A sensor bracket on a robot car pans on a servo, and this foot joins the servo's horn to the upright that carries the sensor. From the pan axis, x across and y rearward, the horn offers a flat top with two arms, 34 mm from tip to tip and 7 mm wide at the middle, 1.7 mm holes at x ±10.75, and a central screw with a 3.8 mm head that must stay reachable from above. The upright is 3 mm sheet centred on y −7, with a tab 6.5 mm wide and 2.7 mm long at x 0 and nuts for M2 screws from below at x ±9; a knock of 3 N may act 40 mm above the horn, and 5,000 are needed a year.

Everything this foot has to do fits in a flat plate with holes, so it is laser-cut from the chassis's 3 mm acrylic and needs no tool.

The 5 mm hole in the middle lets the horn's screw and its head through, so the whole bracket can be lifted off the servo. Two 2.2 mm holes at ±10.75 take the screws to the horn. The upright's tab drops into a 6.75 × 3.25 mm slot, and since the sheet is thicker than the tab is long, nothing touches below. The M2 heads under the foot, 7 mm ahead of the axis, clear the horn's arms.

The knock bends the foot with 3 N × 40 mm = 120 N·mm. Across the slot and the two M2 holes beside it 25 mm of width remains, so the stress is about 3 MPa, low for acrylic. The outline is 36 × 22 mm with 4 mm corners.

The model, in CadQuery:

```python
"""Head foot."""

import cadquery as cq

SMALL_HOLE = 2.2
SHEET = 3
HORN_SCREWS = 21.5
FOOT_L, FOOT_W, HEAD_R, FOOT_HOLE = 36, 22, 4, 5
UPRIGHT_Y = -7
TAB_W = 6.5
TAB_PLAY = 0.25
T_SLOTS = 18
PITCH = 2.54


def row(count, pitch=PITCH):
    """Places of `count` things in a row about its middle."""
    return [(k - (count - 1) / 2) * pitch for k in range(count)]


def make_head_foot():
    small_holes = [(x, 0) for x in row(2, HORN_SCREWS)] + [(x, UPRIGHT_Y) for x in row(2, T_SLOTS)]
    return (
        cq.Workplane("XY")
        .rect(FOOT_L, FOOT_W)
        .extrude(SHEET)
        .edges("|Z")
        .fillet(HEAD_R)
        .cut(cq.Workplane("XY").circle(FOOT_HOLE / 2).extrude(SHEET))
        .cut(cq.Workplane("XY").pushPoints(small_holes).circle(SMALL_HOLE / 2).extrude(SHEET))
        .cut(
            cq.Workplane("XY")
            .center(0, UPRIGHT_Y)
            .rect(TAB_W + TAB_PLAY, SHEET + TAB_PLAY)
            .extrude(SHEET)
        )
    )


result = make_head_foot()
```
